Please design the front cover of a survey drone's hull. It keeps rain off the electronics and aims the forward sensors. Measure x from the centreline, y aft, z from the ground, in mm.

It meets the 128 wide body at y -91, on 1 mm of foam, the roof at z 408 and the belly at z 260.5. It slides on from the front over two arm stubs, 30 x 30 at z 276, which end at (±80, -123) and point 30° forward of abeam. Heat sink fins reach y -128 inside.

Screws run aft at (±66.5, z 387.5) into the body and at (±41, z 330) into the heat sink's face at y -110.5. Two M3 pass through at (±15.5, z 281). Roof screws come down at (±46, -108).

At z 390.5 sit a 22 mm camera (x -10), a ranger's two 9 mm eyes, 12.4 apart vertically (x 19), and 12 mm cameras at (±50.7, -124). 8,000 a year.

The cover slides on from the front, so I also draw it from its mould that way. It is PC-ABS with a 2 mm wall: tough, and cheap to repeat 8,000 times.

The cheeks slant back to the 128 mm body. At x 50.7 the cheek lies about 11 mm behind the camera's face, so each outer camera sits in a horn that widens from 16.5 mm at the lens to 37 mm at the seam. The widening serves as draft. The notches for the arm stubs open toward the seam, and fairings blend them into the cheeks.

Hollow posts carry the two heat sink screws back to the sink's face, so tightening them doesn't bend the front wall. Lugs on the flanks take the screws into the body. The roof's two screws run across the draw, so their 1.7 mm pilots are drilled afterwards in a jig, which saves slides.

CAD program (build123d, mm):

```python
"""Nose cover."""

import math
from collections import namedtuple
from functools import cache
from build123d import *

HALF_WIDTH, NOSE_Y, TAIL_Y = 64, -134, 120
NOSE_HALF, SHOULDER_Y, NOSE_SEAM = 35, -95, -91
BELLY_SEAM = 260.5
CHIN_Z = 267
ROOF_SEAM = 408
CAMERA_D = 12
PILOT_CAMERA_D = 22
RANGER_D = 9
RANGER_PITCH = 12.4
CAMERA_SEAT = 4
CAMERA_BODY_D = 14
EYE_Z, PILOT_CAMERA_X, NOSE_RANGER_X, NOSE_EYE = 390.5, -10, 19, (50.7, -124)
NOSE_EYE_Y = NOSE_EYE[1] + 0.6
CHEEK_SCREW, NOSE_SCREW, YOKE_SCREW = (66.5, -98, 387.5), (41, -126.5, 330), (15.5, 281)
ROOF_SCREWS = [(46, -108), (58.5, -84), (58.5, -33), (58.5, 29), (58.5, 94)]
CREASE_Z, CREASE_END, CREASE_DEPTH = (305, 362), (62, 372), 0.8
ARM_Z = 276
FRAME_HALF_HEIGHT = 15
FRAME_TOP = ARM_Z + FRAME_HALF_HEIGHT
STUB_HALF = 15
STUB_LENGTH = 27
SINK_BACK = -104.5
SINK_RIB = 6
Arm = namedtuple("Arm", "motor heading reach shoulder fold cant roll")
FRONT = Arm(motor=(364, -287), heading=-30, reach=305, shoulder=-23, fold=110, cant=0, roll=3.5)
CUT = Mode.SUBTRACT
SIDES = (1, -1)
DOWN = (0, 0, -1)
FORE = (0, -1, 0)
AFT = (0, 1, 0)


def cos(degrees):
    return math.cos(math.radians(degrees))


def tan(degrees):
    return math.tan(math.radians(degrees))


def mirrored(points):
    """Each point and its twin across x = 0."""
    return [(side * x, *rest) for x, *rest in points for side in SIDES]


def symmetric(half):
    """The corners of an outline from those of its right half."""
    return [*half, *((-x, *rest) for x, *rest in reversed(half))]


def rectangle(width, height, radius=0, at=(0, 0)):
    return [(at[0] + i * width / 2, at[1] + j * height / 2, radius) for i, j in ((1, -1), (1, 1), (-1, 1), (-1, -1))]


def outline(corners, inset=0):
    """A sketch through corners (x, y) or (x, y, radius), drawn inward by inset."""
    points = [Vector(c[0], c[1]) for c in corners]
    hand = math.copysign(1, sum(a.cross(b).Z for a, b in zip(points, points[1:] + points[:1])))
    turns = []
    for k, corner in enumerate(corners):
        come, go = (points[k] - points[k - 1]).normalized(), (points[(k + 1) % len(points)] - points[k]).normalized()
        inward = Vector(-come.Y - go.Y, come.X + go.X) * (hand / (1 + come.dot(go)))
        tip, bend = points[k] + inward * inset, come.get_angle(go)
        if len(corner) < 3 or not corner[2]:
            turns.append([tip])
            continue
        radius = max(corner[2] - math.copysign(1, come.cross(go).Z * hand) * inset, 0.2)
        run, rise = radius * tan(bend / 2), radius * (1 / cos(bend / 2) - 1)
        turns.append([tip - come * run, tip + (go - come).normalized() * rise, tip + go * run])
    edges = []
    for turn, following in zip(turns, turns[1:] + turns[:1]):
        if len(turn) == 3:
            edges.append(Edge.make_three_point_arc(*turn))
        if (following[0] - turn[-1]).length > 1e-6:
            edges.append(Edge.make_line(turn[-1], following[0]))
    return Face(Wire(edges))


def level(axis, at):
    """The sketch plane across an axis: its coordinates are (y, z), (x, z) or (x, y)."""
    return {"X": Plane.YZ.offset(at), "Y": Plane.XZ.offset(-at), "Z": Plane.XY.offset(at)}[axis]


def lofted(sections, axis="Z"):
    """A ruled solid through sections (place on the axis, corners, inset)."""
    return Solid.make_loft([level(axis, at) * outline(*section).outer_wire() for at, *section in sections], ruled=True)


def drafted(corners, start, end, draft=0, axis="Z", mode=Mode.ADD, end_fillet=0):
    """Extrudes an outline along an axis; it narrows toward the end by the draft angle."""
    solid = lofted([(start, corners), (end, corners, abs(end - start) * tan(draft))], axis)
    add(rounded(solid, end_fillet, axis, end) if end_fillet else solid, mode=mode)


def rim(solid, axis, *places):
    """The edges that lie across an axis at these places."""
    k = "XYZ".index(axis)
    return [edge for edge in solid.edges() if any(all(abs(tuple(edge @ t)[k] - at) < 0.001 for t in (0, 0.5, 1)) for at in places)]


def rounded(solid, radius, axis, *places):
    """Fillets the edges of a room or a skin that lie across an axis at these places."""
    return solid.fillet(radius, rim(solid, axis, *places))


def round_solid(at, way, d, length, draft=0):
    end_d, plane = d - 2 * length * tan(draft), Plane(at, z_dir=way)
    return Solid.make_cone(d / 2, end_d / 2, length, plane) if draft else Solid.make_cylinder(d / 2, length, plane)


def boss(at, way, d, length, draft=0):
    add(round_solid(at, way, d, length, draft))


def bore(at, way, d, length, draft=0):
    add(round_solid(at, way, d, length, draft), mode=CUT)


COARSE_PITCH = {2: 0.4, 2.5: 0.45, 3: 0.5, 4: 0.7}
Drilling = namedtuple("Drilling", "at along d depth thread", defaults=[0])  # thread: its length, if the hole is tapped


def drill(holes):
    """Cuts drilled and tapped holes, each with the drill's point."""
    tools = []
    for at, along, d, depth, thread in holes:
        core = (d - COARSE_PITCH[d] if thread else d) / 2
        mouth = [(d / 2, 0), (d / 2, thread), (core, thread)] if thread else [(core, 0)]
        section = Plane.XZ * outline([(0, 0), *mouth, (core, depth), (0, depth + core / tan(59))])
        tools.append(Plane(at, z_dir=along) * Solid.revolve(section, 360, Axis.Z))
    add(tools, mode=CUT)


def arm_place(arm, side):
    """On the arm's axis, its reach inboard of the motor: x outward, z up."""
    heading = arm.heading if side > 0 else 180 - arm.heading
    return Pos(side * arm.motor[0], arm.motor[1], ARM_Z) * Rot(Z=heading) * Pos(-arm.reach, 0, 0)


TAIL = [(HALF_WIDTH, SHOULDER_Y, 8), (HALF_WIDTH, TAIL_Y - 12, 6), (HALF_WIDTH - 14, TAIL_Y, 6)]
HULL = symmetric([(NOSE_HALF, NOSE_Y, 9), *TAIL])
CHIN = symmetric([(NOSE_HALF - 2, NOSE_Y + 6, 9), *TAIL])
STUB = symmetric([(STUB_HALF, 0), (STUB_HALF, -STUB_LENGTH + 5, 12), (STUB_HALF + 1.2, -STUB_LENGTH - 15)])


def stub_place(arm, side):
    """On the end face of one of the frame's stubs: y outward, z up."""
    return arm_place(arm, side) * Pos(arm.shoulder, 0, 0) * Rot(Z=-90)


def cheek_lug(inward, outward=3.5, half=4):
    """The D-shaped section of the lug round a cheek screw."""
    x, _, z = CHEEK_SCREW
    radius = min(half, inward + outward) - 0.3
    return [(x - inward, z - half), (x + outward, z - half, radius), (x + outward, z + half, radius), (x - inward, z + half)]


def flipped(corners, side):
    return [(side * x, *rest) for x, *rest in corners]


RANGER_EYES = (-RANGER_PITCH / 2, RANGER_PITCH / 2)


def nose_skin(inset=0):
    return lofted([(BELLY_SEAM, CHIN, inset), (CHIN_Z, HULL, inset), (ROOF_SEAM, HULL, inset)])


HORN_WAIST = (NOSE_EYE[0] - 3.4, NOSE_EYE[1] + 22, EYE_Z - 2.3, 31.5)


def eye_swell(side, inset=0):
    """The horn that carries a front camera out of the nose's slanted cheek."""
    x, y = NOSE_EYE
    rings = ((x, y + inset, EYE_Z, 16.5), (x - 1, y + 11, EYE_Z - 0.8, 23), HORN_WAIST, (x - 5.7, NOSE_SEAM + inset / 2, EYE_Z - 3.5, 37))
    return Solid.make_loft([Wire.make_circle(d / 2 - inset, Plane((side * u, v, w), x_dir=(-side, 0, 0), z_dir=AFT)) for u, v, w, d in rings])


FAIRING_EDGE, FAIRING_MOUTH = [(HALF_WIDTH + 6.5, NOSE_SEAM - 9.5), (HALF_WIDTH - 0.1, NOSE_SEAM)], -20


def stub_fairings():
    """The blends from the cheeks into the front stubs."""
    foot = BELLY_SEAM - ARM_Z
    blend = [(y, [(16.6, foot), (half, -7, 6), (half, half - 0.2, half - 11), (-40, half - 0.2), (-40, foot)])
             for y, half in ((-39, 26), (-34, 25.9), (-30, 20.6), (-26, 18), (FAIRING_MOUTH, 16.8))]
    clip = lofted([(z, [(0, NOSE_Y - 9), (FAIRING_EDGE[0][0], NOSE_Y - 9), *FAIRING_EDGE, (0, NOSE_SEAM)]) for z in (BELLY_SEAM, ROOF_SEAM)])
    fairing = stub_place(FRONT, 1) * lofted(blend, "Y") & clip
    return [fairing, fairing.mirror(Plane.YZ)]


def stub_notches():
    """Open toward the seam, so that the nose slides on over the front stubs."""
    plan = [(STUB_HALF + 0.5, 5), *((x + 0.5, *rest) for x, *rest in STUB[1:3]), (-45, STUB[2][1]), (-45, 5)]
    notch = stub_place(FRONT, 1) * lofted([(z, plan, inset) for z, inset in ((-18, 0), (11, 0.1), (13.8, 1.3), (FRAME_HALF_HEIGHT + 0.3, 3.5))])
    notch = notch.rotate(Axis((0, NOSE_Y + 8, FRAME_TOP), (1, 0, 0)), 0.8)
    return [notch, notch.mirror(Plane.YZ)]


def cheek_creases():
    """Each cheek steps in along a line through its screw and out under its horn; the step fades toward the flank."""
    start, (end, top), (foot, knee) = NOSE_SCREW[0], CREASE_END, CREASE_Z
    first, last = (NOSE_Y + (x - NOSE_HALF) * (SHOULDER_Y - NOSE_Y) / (HALF_WIDTH - NOSE_HALF) for x in (start, end))
    plan = [(start, first + CREASE_DEPTH), (end, last), (end, NOSE_Y), (start, NOSE_Y)]
    face = [(start, foot), (end, foot), (end, top), (start, knee, 5)]
    crease = lofted([(z, plan) for z in (foot, top)]) & lofted([(y, face) for y in (NOSE_Y, SHOULDER_Y)], "Y")
    return [crease, crease.mirror(Plane.YZ)]


NOSE_PILOTS = [Drilling((x, y, ROOF_SEAM), DOWN, 1.7, 5) for x, y in mirrored(ROOF_SCREWS[:1])]


@cache
def nose_moulding():
    with BuildPart() as nose:
        add(nose_skin())
        add(cheek_creases(), mode=CUT)
        add([*(eye_swell(side) for side in SIDES), *stub_fairings()])
        for side in SIDES:
            drafted(flipped(cheek_lug(7.5), side), NOSE_SEAM, CHEEK_SCREW[1], 2, "Y")
        add([nose_skin(2), *(eye_swell(side, 2) for side in SIDES), *stub_notches()], mode=CUT)
        split(bisect_by=level("Y", NOSE_SEAM), keep=Keep.TOP)
        # bezels of the pilot camera and the ranger
        boss((PILOT_CAMERA_X, NOSE_Y + 1, EYE_Z), FORE, 33, 3, 35)
        bore((PILOT_CAMERA_X, NOSE_Y - 2, EYE_Z), AFT, PILOT_CAMERA_D + 4, 1.6, 50)
        bore((PILOT_CAMERA_X, NOSE_Y + 2, EYE_Z), FORE, PILOT_CAMERA_D, 4)
        drafted(rectangle(17, 31, 8.4, (NOSE_RANGER_X, EYE_Z)), NOSE_Y + 1, NOSE_Y - 2.4, 25, "Y")
        for z in RANGER_EYES:
            bore((NOSE_RANGER_X, NOSE_Y + 2, EYE_Z + z), FORE, RANGER_D + 0.1, 5, 0.5)
        for side in SIDES:
            seat = (side * NOSE_EYE[0], NOSE_EYE_Y + CAMERA_SEAT, EYE_Z)
            boss(seat, FORE, CAMERA_BODY_D + 1.8, 3)
            bore(seat, AFT, CAMERA_BODY_D + 0.4, 4, -1)
            bore((side * NOSE_EYE[0], NOSE_EYE[1], EYE_Z), AFT, CAMERA_D + 0.1, CAMERA_SEAT + 1, 0.5)
            x, y = ROOF_SCREWS[0]
            block = [(y + 2.7 - reach, rectangle(5.4 + reach / 25, 7.5 + reach / 50, 0, (side * x, ROOF_SEAM - 3 - reach / 100))) for reach in (0, 20)]
            add(lofted(block, "Y") & nose_skin(1))
            x, y, z = CHEEK_SCREW
            bore((side * x, NOSE_SEAM, z), FORE, 3.3, NOSE_SEAM - y, 0.6)
            x, y, z = NOSE_SCREW
            add(round_solid((side * x, y + 14, z), FORE, 19.6, 14, 23.5).cut(nose_skin(1)))
            add(round_solid((side * x, y - 5, z), AFT, 7.2, SINK_BACK - SINK_RIB - y + 5, 1) & nose_skin(1))
            bore((side * x, y, z), AFT, 3.6, SINK_BACK - SINK_RIB - y, 0.6)
            bore((side * x, y, z), FORE, 6.2, 6, -3)
            bore((side * YOKE_SCREW[0], NOSE_Y, YOKE_SCREW[1]), AFT, 3.4, 2)
    return nose.part


with BuildPart() as nose:
    add(nose_moulding())
    drill(NOSE_PILOTS)

result = nose.part
```
